- Lower chassis of a 106 g quadcopter; 200,000 a year.
- Datum: floor z 0, rotors' middle x, y 0, nose to -y.
- Motors at (±46.5, ±32): 0.5 N up each; three M1.4x5 screws from below on a 6.6 circle. Base at z 18.4, on a light board 15.8 across and a ring, together 2 mm.
- Each corner sends three 0.9 mm and two 0.5 mm wires to the body. The motor's plug, 7.2 x 1.65 mm in section, must pass the cup and the tray's floor.
- Upper shell: meets at z 26, bores 58. Screws 1.7 at (±27, 0), (±55.3, 0), (±17.2, ±45); the last four also hold the belly cover, at z 21.5. Four sockets in the shell, 1.4 across and 2.3 deep at (±75.8, ±22.5), take locating pins.
- Main board underside z 25, screws (±10.2, -13.4 and 38.4). Video board z 33, screws (±8.4, 2), over 3.9 holes in the main board.
- Main board 26 x 58, middle at y 12.5, with the motor drivers. Under it: two battery blades, 0.76 x 4.2 at (±6.8, -13.3), down to z 13; the flow camera's socket at (0, -9.5), plugged in from below; the barometer at (0, 30), on foam 5 x 5 x 2.
- Camera pivots: 3 mm, y -39.5, z 26, to x ±13.3. A foam washer 9 across sits on the right one (-x), squeezed to 1.5. The camera's flat cable, 6 wide at x -1.5, loops back to the servo.
- Tilt servo, glued in: x -9.7 to 6.3, y -26.7 to -19.9, underside z 22.6; its tab, 1 x 6 at x 2.3, reaches down to z 20.6.
- Battery 24 wide slides below z 21.5.
- Falls of 1.5 m; belly skids touch after 1 mm of sag.

Motors, boards and feet on one piece call for a moulding, and ABS takes knocks at a low price. Everything is shaped to release along z.

Each motor sits in a cup on three spokes at 120 degrees. The outer two are 2.4 x 2.6 mm. Thrust stresses them by under 1 MPa; the 1 mm sag of a hard, level landing, with rigid ends, brings 44 MPa of bending here and up to 60 in the inner spoke, at or above yield, so gussets stiffen the outer joints and drop tests must decide. The inner spoke is 5 mm wide, with a channel of 3 x 1.9 mm that takes three 0.9 mm wires abreast. A tab holds them in, and the mould reaches it through a window.

The web under each motor is 1.2 mm, which leaves the 5 mm screws 1.8 mm in the base. Half seats of 3.1 mm carry the camera. Two posts pass through the main board to the video board. Rails 24.5 mm apart guide the battery.

The model, in build123d:

```python
"""Frame."""

import math
from functools import cache
from build123d import *

WALL = 1
DRAFT, LEAD_IN = 1, 0.5
BOSS_D = 3.6
CLEAR_D = 2
SMALL_PILOT_D = 1.1
ROTOR_X, ROTOR_Y = 46.5, 32
BORE_R = 29
BAND_R = 30.1
SEAM_Z = 26
TRAY_Z = 21.5
FLOOR_Z = TRAY_Z + WALL
WEB_ANGLE = 123  # where the front and rear webs leave the rings
WAIST_X = 66.5  # centre of the hollow between two rings
CHAMBER = (104, 85)  # hollow inside the deck
SPOKE_ANGLE = 138  # the inner spoke of the front left duct
CORNERS = [("front left", 1, -1, "CW", 14), ("front right", -1, -1, "CCW", 53), ("rear right", -1, 1, "CW", 46), ("rear left", 1, 1, "CCW", 104)]
HULL_X = 15
NOSE_Y, CHEEK_Y, TIP_X = -54.6, -50, 11.4
TAIL_Y = 51.5
NOTCH_X = 10.8
BUTTON_Y = 2
BELLY_Z, BELLY_LEAN, BELLY_R = 6, 2.5, 3
CHIN_Y, CHIN_R = -26.8, 30  # the arc under the nose
BULKHEAD_Y = -28  # back of the camera's recess
FLOOR_WINDOWS = [(0, 0.5, 11, 10), (0, 15.8, 22, 17), (8.2, 30.5, 5.6, 9), (-8.2, 30.5, 5.6, 9), (0, 41.5, 14, 12)]
SHORT_SCREWS = [(s * x, 0) for s in (1, -1) for x in (27, 55.3)]
LONG_SCREWS = [(sx * 17.2, sy * 45) for sx in (1, -1) for sy in (1, -1)]
HEAD_SEAT_Z = 23.6
PIN_R, PIN_D, PIN_L, LUG_D = 30.8, 1.2, 2, 3.2
SEAT_R, SEAT_LOW, SEAT_Z, SEAT_RIM = 9.2, 10.5, 16.4, 17.6
SPOKE_W, SPOKE_H, SPOKE_IN, SPOKE_OUT = 2.4, 2.6, 16.6, 22.6  # top of a spoke at the seat and at the band
GUSSET_W, GUSSET_L, GUSSET_H = 1.8, 1.5, 0.8  # where the outer spokes meet the band
CHANNEL_W, CHANNEL_H = 3, 1.9  # wire way under the inner spoke
WINDOW_R = (18, 26)
WIRE_SLOT_R = (30.4, 39)
LEAD_SLOT_R, PLUG_SLOT_W = (4.4, 6.9), 2.2  # with the shaft's hole, the slots in ring, board and seat pass the motor's plug
SEAT_PIN_R = 4
LEG_R, LEG_D, LEG_DRAFT = 6.6, 4, 2.5
LIGHT_BOARD_D, LIGHT_BOARD_T, LIGHT_PADS = 15.8, 0.8, [(5.6, 2.55), (5.6, -2.55)]
RING_WALL = 1.2
MOTOR_Z = SEAT_Z + LIGHT_BOARD_T + RING_WALL
BASE_PCD = 6.6
M_CLEAR = 1.6
PIVOT_Y, PIVOT_D = -39.5, 3
BARREL_X = 10
SEAT_X = 11.6
PIVOT_X = 13.3
PIVOT_PLAY = 0.1
WASHER_D = 9
WASHER_GAP = 1.5
FLEX_X = -1.5
FLEX_W = 6
FLEX_PLAY = 0.35
SERVO_X, SERVO_Y = 6.3, -23.3
SERVO_W = 6.8
SERVO_TAB = (-4.5, -3.5)
MAIN_W = 26
MAIN_L = 58
MAIN_Y = 12.5
MAIN_Z = 25
MAIN_HOLES = [(sx * 10.2, y) for sx in (1, -1) for y in (-13.4, 38.4)]
VIDEO_Z = 33
VIDEO_HOLES, VIDEO_RESTS = [(sx * 8.4, BUTTON_Y) for sx in (1, -1)], (-10, 5.3)
FOAM_AT = (0, 30)
FOAM_W = 5
FOAM_CORNER = 0.8
EZMATE = (1.2, 1.4, 2, 2.5, 0.9)
FLOW_SOCKET = (EZMATE, 4, 0, -9.5, 0, -1)
PACK_Y = -17
PACK_W = 24
PACK_PLAY = 0.25
CONTACT_X = 6.8
CONTACT_Y = -13.3
CONTACT_W = 4.2
CONTACT_T = 0.76


def polar(r, angle, about=(0, 0)):
    return (about[0] + r * math.cos(math.radians(angle)), about[1] + r * math.sin(math.radians(angle)))


def tan(angle):
    return math.tan(math.radians(angle))


def turned(*profile):
    """A solid of revolution about z from (r, z) corners."""
    with BuildPart() as part:
        with BuildSketch(Plane.XZ):
            with BuildLine():
                Polyline(*profile, close=True)
            make_face()
        revolve(axis=Axis.Z)
    return part.part


def post(d, root, tip, draft=DRAFT):
    """A drafted round boss or core pin, d across at its root."""
    r = d / 2
    return turned((0, root), (r, root), (r - abs(tip - root) * tan(draft), tip), (0, tip))


def pad(x0, x1, y0, y1, root, tip, draft=DRAFT, corner=0):
    """A drafted rib, pad or pocket along z, x0 to x1 and y0 to y1 at its root."""
    with BuildPart() as part:
        with BuildSketch(Plane(((x0 + x1) / 2, (y0 + y1) / 2, root), x_dir=(1, 0, 0), z_dir=(0, 0, tip - root))):
            if corner:
                RectangleRounded(abs(x1 - x0), abs(y1 - y0), corner)
            else:
                Rectangle(abs(x1 - x0), abs(y1 - y0))
        extrude(amount=abs(tip - root), taper=draft)
    return part.part


def peg(d, root, tip):
    """A locating pin with a lead-in at its tip."""
    r, shoulder = d / 2, tip - math.copysign(LEAD_IN, tip - root)
    return turned((0, root), (r, root), (r, shoulder), (r - LEAD_IN / 2, tip), (0, tip))


def slab(x0, x1, *outline):
    """A side outline of (y, z) corners, drawn out from x0 to x1."""
    with BuildPart() as part:
        with BuildSketch(Plane.YZ.offset(x0)):
            with BuildLine():
                Polyline(*outline, close=True)
            make_face()
        extrude(amount=x1 - x0, dir=(1, 0, 0))
    return part.part


def rail(y0, y1, *outline):
    """A cross section of (x, z) corners, drawn out from y0 to y1."""
    return slab(-y1, -y0, *outline).rotate(Axis.Z, -90)


def rod(d, x0, x1, y, z):
    """A cylinder along x."""
    return Solid.make_cylinder(d / 2, abs(x1 - x0), Plane((min(x0, x1), y, z), z_dir=(1, 0, 0)))


def spoke_angle(sx, sy):
    return -sy * (SPOKE_ANGLE if sx > 0 else 180 - SPOKE_ANGLE)


def corner_place(sx, sy, z=0):
    """A rotor's axis, with +x along its inner spoke."""
    return Location((sx * ROTOR_X, sy * ROTOR_Y, z), spoke_angle(sx, sy))


SIDES = [(sx, sy) for _, sx, sy, *_ in CORNERS]
ROTORS = [(sx * ROTOR_X, sy * ROTOR_Y) for sx, sy in SIDES]
PINS = [(sx * x, -sy * y) for sx, sy in SIDES for x, y in [polar(PIN_R, SPOKE_ANGLE - 120, (ROTOR_X, -ROTOR_Y))]]
BASE_HOLES = [polar(BASE_PCD / 2, a) for a in (60, 180, 300)]
SEAT_PINS = [polar(SEAT_PIN_R, a) for a in (120, 240)]
FLEX_LANE = [FLEX_X + s * (FLEX_W / 2 + FLEX_PLAY) for s in (-1, 1)]
CONTACT_PINS = [(s * CONTACT_X, CONTACT_Y) for s in (1, -1)]


def deck_outline(r):
    """Plan of the four rings of radius r with their webs."""
    centre = (ROTOR_X, -ROTOR_Y)
    waist = math.degrees(math.atan2(ROTOR_Y, WAIST_X - ROTOR_X))
    leave, hollow = polar(r, -WEB_ANGLE, centre), polar(r, waist, centre)
    root = (NOTCH_X / 2, leave[1] + (leave[0] - NOTCH_X / 2) * tan(WEB_ANGLE - 90))
    flip = lambda p: (p[0], -p[1])
    with BuildSketch() as plan:
        with BuildLine():
            Polyline((0, root[1]), root, leave)
            ThreePointArc(leave, polar(r, -30, centre), hollow)
            ThreePointArc(hollow, (WAIST_X - math.dist(hollow, (WAIST_X, 0)), 0), flip(hollow))
            ThreePointArc(flip(hollow), flip(polar(r, -30, centre)), flip(leave))
            Polyline(flip(leave), flip(root), (0, -root[1]))
            mirror(about=Plane.YZ)
        make_face()
    return plan.sketch.face()


def deck(r, root, tip, taper=0):
    """The deck's plan drawn from one height to another, narrowing toward the second."""
    with BuildPart() as part:
        with BuildSketch(Plane((0, 0, root), x_dir=(1, 0, 0), z_dir=(0, 0, tip - root))):
            add(deck_outline(r))
        extrude(amount=abs(tip - root), taper=taper)
    return part.part


def nose_and_tail(inset, way, tail_lean):
    """What the cheeks' facets and the tail's face leave, above (1) or below (-1) the seam."""
    lean = (CHEEK_Y - NOSE_Y) / (HULL_X - TIP_X)

    def outline(rise):
        nose = NOSE_Y + 0.05 + inset + rise * tan(BELLY_LEAN)
        tip = TIP_X - inset / 2
        tail = TAIL_Y - inset - rise * tan(tail_lean)
        half = [(tip, nose), (ROTOR_X, nose + (ROTOR_X - tip) * lean), (ROTOR_X, tail)]
        return Wire.make_polygon([(x, y, SEAM_Z + way * rise) for x, y in half + [(-x, y) for x, y in half[::-1]]])

    return Solid.make_loft([outline(-1 if inset else 0), outline(SEAM_Z)], ruled=True)


@cache
def hull(inset=0):
    """The body below the seam, before its nose and tail are trimmed; with an inset, the room inside it."""
    top, low, tail, r = SEAM_Z + 2, BELLY_Z + inset, TAIL_Y + 30, CHIN_R - inset
    nose = (CHIN_Y - math.sqrt(r ** 2 - (BELLY_Z + CHIN_R - top) ** 2), top)
    half = lambda z: HULL_X - inset - (SEAM_Z - z) * tan(BELLY_LEAN)
    with BuildPart() as part:
        with BuildSketch(Plane.YZ):
            with BuildLine():
                RadiusArc(nose, (CHIN_Y, low), -r)
                Polyline((CHIN_Y, low), (tail, low), (tail, top), nose)
            make_face()
        extrude(amount=2 * HULL_X, both=True)
        with BuildSketch(Plane.XZ):
            Polygon((-half(0), 0), (half(0), 0), (half(2 * top), 2 * top), (-half(2 * top), 2 * top), align=None)
        extrude(amount=2 * tail, both=True, mode=Mode.INTERSECT)
        fillet([e for e in part.edges() if abs(e.center().X) > NOTCH_X and e.center().Z < SEAM_Z and e.center().Y < tail - 1], BELLY_R - inset)
    return part.part


def between(low, high):
    """All that lies between two heights."""
    return pad(-2 * ROTOR_X, 2 * ROTOR_X, -2 * ROTOR_X, 2 * ROTOR_X, low, high, 0)


def notch(back, root, tip, corner=2):
    """The camera's recess, NOTCH_X to each side at the height tip."""
    more = abs(tip - root) * tan(DRAFT / 2)
    return pad(-NOTCH_X - more, NOTCH_X + more, NOSE_Y - 25, back + more, root, tip, DRAFT / 2, corner)


def chamber(root, tip):
    return pad(-CHAMBER[0] / 2, CHAMBER[0] / 2, -CHAMBER[1] / 2, CHAMBER[1] / 2, root, tip)


def pivot_seats(play):
    return rod(PIVOT_D + play, -PIVOT_X - play / 2, PIVOT_X + play / 2, PIVOT_Y, SEAM_Z)


def cheek_rib(x0, x1, y0, y1, root, tip):
    """A drafted block in a cheek. Its inner face meets the seam's height at x0, and has a lead-in at its free edge."""
    side, way, less = math.copysign(1, x0), math.copysign(1, tip - root), abs(tip - root) * tan(DRAFT / 2)
    face = lambda z: (x0 + side * way * (z - SEAM_Z) * tan(DRAFT / 2), z)
    with BuildPart() as rib:
        add(rail(y0, y1, face(root), face(tip - way * LEAD_IN), (x0 + side * LEAD_IN, tip), (x1 - side * less, tip), (x1, root)))
        add(slab(min(x0, x1) - 1, max(x0, x1) + 1, (y0, root), (y0 + less, tip), (y1 - less, tip), (y1, root)), mode=Mode.INTERSECT)
    return rib.part


def pivot_blocks(root):
    """Blocks that carry the pivot seats, from the height root to the seam. The right one squeezes the friction washer."""
    return [cheek_rib(x, math.copysign(PIVOT_X + 1.4, x), PIVOT_Y - 3.5, PIVOT_Y + 3, root, SEAM_Z) for x in (SEAT_X, -BARREL_X - WASHER_GAP)]


def spoke_top(r):
    return SPOKE_IN + (SPOKE_OUT - SPOKE_IN) * (min(r, BORE_R) - SEAT_R) / (BORE_R - SEAT_R)


def spoke_bar(r0, r1, y0, y1, top, bottom):
    """A stretch of a spoke along +x, between two depths under the spoke's top line."""
    stations = [r0, BORE_R, r1] if r0 < BORE_R < r1 else [r0, r1]
    outline = [(r, spoke_top(r) - top) for r in stations] + [(r, spoke_top(r) - bottom) for r in stations[::-1]]
    return rail(y0, y1, *outline)


WIRE_TAB = (WINDOW_R[0] + 2.5, WINDOW_R[1] - 2.5, -CHANNEL_W / 2 - WALL, CHANNEL_W / 2 - 1.2)


def stack_holes(slot_w, slot_end):
    """What seat, light board and ring leave open under the motor: its screws, its shaft, and the way for its plug and leads."""
    with BuildSketch() as holes:
        Circle(1.6)
        Rectangle(LEAD_SLOT_R[1], PLUG_SLOT_W, align=(Align.MIN, Align.CENTER))
        with Locations((LEAD_SLOT_R[0], 0)):
            RectangleRounded(slot_end - LEAD_SLOT_R[0], slot_w, 0.3, align=(Align.MIN, Align.CENTER))
        with Locations(*BASE_HOLES):
            Circle(M_CLEAR / 2)
    return holes.sketch


def motor_seat():
    """A cup for one motor with its three spokes; the inner one, along +x, is a channel for the wires."""
    half, deep, split = CHANNEL_W / 2, WALL + CHANNEL_H, SEAT_Z - 0.4
    with BuildPart() as seat:
        add(turned((0, SEAT_LOW), (SEAT_R - 0.3, SEAT_LOW), (SEAT_R, split), (SEAT_R - 0.05, SEAT_RIM), (0, SEAT_RIM)))
        fillet(seat.edges().filter_by(GeomType.CIRCLE).sort_by(Axis.Z)[0], 0.5)
        with PolarLocations(0, 2, 120, 240):
            add(spoke_bar(SEAT_R - 1, BAND_R - 0.2, -SPOKE_W / 2, SPOKE_W / 2, 0, SPOKE_H))
            toe, heel = BORE_R - GUSSET_L, BORE_R + 0.3
            add(rail(-GUSSET_W / 2, GUSSET_W / 2, (toe, spoke_top(toe) - 0.1), (heel, SPOKE_OUT - 1), (heel, SPOKE_OUT + GUSSET_H + 0.3)))
        add(spoke_bar(SEAT_R - 1.2, BAND_R + 1, -half - WALL, half + WALL, 0, deep))
        add(post(LIGHT_BOARD_D + 0.35, SEAT_RIM, SEAT_Z), mode=Mode.SUBTRACT)
        add(post(2 * (SEAT_R - 0.3 - WALL), SEAT_LOW, SEAT_Z - 1.2), mode=Mode.SUBTRACT)
        add(spoke_bar(SEAT_R, BAND_R + 2, -half, half, WALL, deep + 1), mode=Mode.SUBTRACT)
        add(pad(LEAD_SLOT_R[0], SEAT_R, -half, half, SEAT_LOW - 1, SEAT_Z - 1.2, 0), mode=Mode.SUBTRACT)
        add(spoke_bar(*WINDOW_R, -half, half, -1, deep), mode=Mode.SUBTRACT)
        add(spoke_bar(*WIRE_TAB, deep, deep + 1))  # tab under the window that keeps the wires in
        with BuildSketch(Plane.XY.offset(SEAT_Z)):
            add(stack_holes(2 * LIGHT_PADS[0][1] + 1.3, LEAD_SLOT_R[1]))
        extrude(amount=-1.2, mode=Mode.SUBTRACT)
        with Locations(*SEAT_PINS):
            add(peg(PIN_D, SEAT_Z, MOTOR_Z - 0.1))
    return seat.part


def frame_room():
    """The hollow of the frame's tray; what is left out of it stands as walls, ribs and bosses."""
    over, under = SEAM_Z + 0.5, FLOOR_Z - 0.5
    with BuildPart() as room:
        add(hull(WALL) & nose_and_tail(WALL, -1, BELLY_LEAN))
        add(chamber(over, under))
        add(between(FLOOR_Z, over), mode=Mode.INTERSECT)
        with Locations(*ROTORS):
            add(post(2 * BAND_R + 0.14, under, over + 1), mode=Mode.SUBTRACT)
        add(pivot_blocks(under), mode=Mode.SUBTRACT)
        for x0, x1 in ((-NOTCH_X - WALL, FLEX_LANE[0]), (FLEX_LANE[1], NOTCH_X - 3)):  # bulkhead, open for the flat cable's loop
            add(pad(x0, x1, BULKHEAD_Y - 2, SERVO_Y - SERVO_W / 2 - 0.05, under, SEAM_Z), mode=Mode.SUBTRACT)
        add(pad(-NOTCH_X, SERVO_X, SERVO_Y + SERVO_W / 2 + 0.2, SERVO_Y + SERVO_W / 2 + 1.3, under, SEAM_Z), mode=Mode.SUBTRACT)  # behind the servo
        with Locations(*MAIN_HOLES):
            add(post(BOSS_D + 0.1, under, MAIN_Z), mode=Mode.SUBTRACT)
        with Locations((0, BUTTON_Y)), GridLocations(MAIN_W - 1.6, 0, 2, 1):  # rests under the board's edges
            add(post(1.6, under, MAIN_Z), mode=Mode.SUBTRACT)
        with Locations(*SHORT_SCREWS[::2]):
            add(post(BOSS_D + 2, under, over + 1), mode=Mode.SUBTRACT)
    return room.part


@cache
def make_frame():
    guide = PACK_W / 2 + PACK_PLAY
    with BuildPart() as frame:
        add(deck(BAND_R, SEAM_Z, TRAY_Z, DRAFT))
        add(hull() & nose_and_tail(0, -1, BELLY_LEAN) & between(TRAY_Z, SEAM_Z))
        with Locations(*PINS):
            add(post(LUG_D - 0.3, SEAM_Z, TRAY_Z, 3 * DRAFT))
            add(post(PIN_D, SEAM_Z, SEAM_Z + PIN_L, 2 * DRAFT))
        with Locations(*ROTORS):
            add(turned((0, TRAY_Z), (BORE_R - 0.07, TRAY_Z), (BORE_R - 0.07, FLOOR_Z - 0.6), (BORE_R, SEAM_Z), (0, SEAM_Z)), mode=Mode.SUBTRACT)
        with Locations(*[corner_place(*side) for side in SIDES]):
            add(motor_seat())
            add(pad(*WIRE_SLOT_R, -CHANNEL_W / 2, CHANNEL_W / 2, TRAY_Z - 0.1, FLOOR_Z, 0), mode=Mode.SUBTRACT)
        with Locations(*[(x + math.copysign(LEG_R, x), y) for x, y in ROTORS]):  # feet
            add(post(LEG_D, SEAT_Z - 0.8, 0.4, LEG_DRAFT))
            add(turned((0, 0), (1, 0), (LEG_D / 2 - (SEAT_Z - 1.2) * tan(LEG_DRAFT), 0.4), (0, 0.4)))
        add(frame_room(), mode=Mode.SUBTRACT)
        add(notch(BULKHEAD_Y, TRAY_Z - 1, SEAM_Z + 1, 1), mode=Mode.SUBTRACT)
        add(pivot_seats(PIVOT_PLAY), mode=Mode.SUBTRACT)
        with Locations(*VIDEO_HOLES):  # posts that pass through the main board and carry the video board
            add(post(BOSS_D + 0.05, FLOOR_Z, VIDEO_Z))
            add(post(SMALL_PILOT_D, VIDEO_Z, VIDEO_Z - 4.5, 0), mode=Mode.SUBTRACT)
        for x in VIDEO_RESTS:  # ribs under its front edge
            add(pad(x - 0.7, x + 0.7, SERVO_Y + SERVO_W / 2 + 0.7, MAIN_Y - MAIN_L / 2 - 0.3, FLOOR_Z, VIDEO_Z, DRAFT / 2))
        with BuildSketch(Plane.XY.offset(FLOOR_Z)):  # pocket for the barometer's foam
            with Locations(FOAM_AT):
                RectangleRounded(FOAM_W + 0.2 + 2 * WALL, FOAM_W + 0.2 + 2 * WALL, FOAM_CORNER + WALL)
                RectangleRounded(FOAM_W + 0.2, FOAM_W + 0.2, FOAM_CORNER, mode=Mode.SUBTRACT)
        extrude(amount=1)
        for s in (1, -1):  # rails that guide the battery and locate the belly cover
            add(pad(s * guide, s * (guide + 1.25), PACK_Y + 4, TAIL_Y - 1.5, TRAY_Z, TRAY_Z - 2, 2 * DRAFT))
        with BuildSketch(Plane.XY.offset(TRAY_Z)):
            with Locations(*CONTACT_PINS):  # slots that guide the battery's blades
                Rectangle(CONTACT_T + 0.44, CONTACT_W + 0.5)
            with Locations((0, FLOW_SOCKET[3] - 3)):  # reach to the flow camera's socket, and the way for its lead
                RectangleRounded(8.4, 11.8, 1)
            with Locations((-BARREL_X, PIVOT_Y)):  # room for the friction washer
                Rectangle(2 * WASHER_GAP - 0.4, WASHER_D)
            with Locations((SERVO_X + sum(SERVO_TAB) / 2, SERVO_Y)):  # takes the servo's tab
                Rectangle(1.2, SERVO_W - 0.4)
            for x, y, width, length in FLOOR_WINDOWS:
                with Locations((x, y)):
                    RectangleRounded(width, length, 1.5)
            with GridLocations(2 * HULL_X + 9, 2.8, 2, 3):  # vents beside the motor drivers; the air comes in round the camera
                SlotOverall(7, 1.5)
        extrude(amount=WALL, mode=Mode.SUBTRACT)
        with Locations(*SHORT_SCREWS, *LONG_SCREWS):
            add(post(CLEAR_D, TRAY_Z, SEAM_Z, 0), mode=Mode.SUBTRACT)
        with Locations(*SHORT_SCREWS):
            add(post(BOSS_D, TRAY_Z, HEAD_SEAT_Z), mode=Mode.SUBTRACT)
        with Locations(*MAIN_HOLES):
            add(post(SMALL_PILOT_D, TRAY_Z, MAIN_Z, 0), mode=Mode.SUBTRACT)
    return frame.part


result = make_frame()
```
